Behind the suction mouth of a robot vacuum, a flexible edge should narrow the gap to the floor so that less air and fewer crumbs slip past. The mouth is 166 mm wide; from the middle of its rear edge, the flat underside of the brush guard runs 6 mm back to the first latch window, and skids begin 85.5 mm to each side. Two guard wires cross 28 mm either side of the middle with only 1 mm between them and that underside, which itself rides about 2.5 mm above the floor on hard surfaces and lower in carpet. The edge will meet grit, hair and damp, and 1,000,000 are needed a year.

The wires settle the thickness: with 1 mm between them and the guard, the lip is a flat strip 1 mm thick, and the wires pass directly beneath it. On a hard floor it brings the gap down from about 2.5 to 1.5 mm. It narrows the leak and does not close it, which also means that it does not drag.

The strip is 166 mm long, the full width of the mouth, and ends 2.5 mm short of the skids. At 4 mm wide it gives the adhesive a useful area and leaves 2 mm before the latch windows.

EPDM stands damp and ageing, and yields when grit or carpet pushes on it. With one thickness and a plain outline, the part is cut from sheet on a steel-rule die, with 0.5 mm corner radii so that no sharp corner starts to peel.

CAD program (CadQuery, mm):

```python
"""Guard lip. The origin is the middle of its lower face, 2 mm behind the mouth's rear edge; y runs back, and the upper face is glued to the guard."""

import cadquery as cq

MOUTH = (-83, 83, -9.5, 29.5)

LIP = (2 * MOUTH[1], 4, 1)

result = (
    cq.Workplane("XY")
    .box(*LIP, centered=(True, True, False))
    .edges("|Z")
    .fillet(0.5)
)
```
